This wall closes the inboard side of a drive wheel's well in a guided vehicle's welded steel body, and ties the body's top to its floor.
- Datum: the wheel's axle at rest.
- Floor plate: top face 55.2 below the axle, 4.76 thick. Its opening for the wheel starts at the wall's outboard face, so the slots for locating tabs, 80 to each side, are open outboard.
- Top frame: underside 112.5 above the axle.
- A wheel arch, 102.9 in outside radius about a point 2 above the axle, is welded to the outboard face.
- A bearing boss of 66 passes through the wall and moves 8.3 up and down.
- At assembly a hub flange of 100 must pass through too; the axle can then be raised a little.
- A plate that moves with the boss runs 1 mm behind the inboard face. At rest it reaches down to 40 below the axle.
- Floor dirt and splashes from the tyre; 400 a year.

The wall must be flat, weldable and thin, since a moving plate runs only 1 mm behind it. I cut it by laser from 1.9 mm S235 and coat it with the welded body.

It is 205.8 wide, the arch's full outside width, and 167.7 high, so it fills the space between floor plate and top frame and can be welded to both. Two 20 mm tabs drop into the floor plate's slots and end 0.5 short of its underside, which leaves room for a weld. The slots are open toward the wheel, so the wall is clamped flush with the opening's edge before it is welded.

The hole is 104, 2 mm around the hub's flange. Centred on the axle it would leave only 3.2 mm of metal above the floor plate. I raise it by 6, which leaves 9.2, and the fitter lifts the hub by as much to pass it through. In service the 66 mm boss still clears the lower edge by 4.7 at the bottom of its travel.

The wall and the moving plate alone don't shut the hole against dirt and splashes. Its lower edge lies 46 below the axle and the moving plate ends at 40, so a gap 6 high stays open at rest, and 14.3 at the top of the travel. A longer stiff plate can't close it: it would have to reach 54.3 below the axle, and beyond 46.9 it would strike the floor plate at the bottom of the travel. So I ask the moving plate's designer for an apron of 1 mm rubber on the plate's inboard face, as only 1 mm is free on the other. It is glued to the lowest 5 of that face only: above that the boss's carrier lies against the plate, and rubber between them would push the plate onto the wall. It is 90 wide, for a gap of up to 72, and reaches 18 lower than the plate, to 58 below the axle. At the top of the travel it still laps the hole's edge by 3.7; at rest and below, it bends inward on the floor plate. Until the plate has this apron, the hole is not shut. The wall itself stays as it is, and the model below holds only the wall.

The part in FreeCAD (millimetres):

```python
"""Well wall."""

import FreeCAD as App
import Part
from FreeCAD import Vector

HEIGHT = 212
GROUND = 30
SKIN = 1.9
PLATE = 4.76
FLOOR_Z = GROUND + PLATE
FRAME_Z = HEIGHT - 2 * PLATE
AXLE_Z = 90
ARCH_R = 101
TAB_L = 20
TAB_SHORT = 0.5
WELL_TABS = (-80, 80)
WELL_HOLE = 104
WELL_RISE = 6


def block(w, h, z0, z1, x=0, y=0):
    return Part.makeBox(w, h, z1 - z0, Vector(x - w / 2, y - h / 2, z0))


def tabs(places, into):
    """Tabs across an edge along x, for a plate of this thickness."""
    return [block(TAB_L, 2 * (into - TAB_SHORT), 0, SKIN, x, y) for x, y in places]


def make_well_wall():
    """Closes the wheel well, and ties the top frame to the floor plate. The hub's flange passes its hole."""
    wall = block(2 * (ARCH_R + SKIN), FRAME_Z - FLOOR_Z, 0, SKIN, 0, (FRAME_Z + FLOOR_Z) / 2 - AXLE_Z)
    wall = wall.multiFuse(tabs([(x, FLOOR_Z - AXLE_Z) for x in WELL_TABS], PLATE))
    wall = wall.cut(Part.makeCylinder(WELL_HOLE / 2, SKIN + 2, Vector(0, WELL_RISE, -1)))
    return wall.removeSplitter()


result = make_well_wall()
Part.show(result)
```
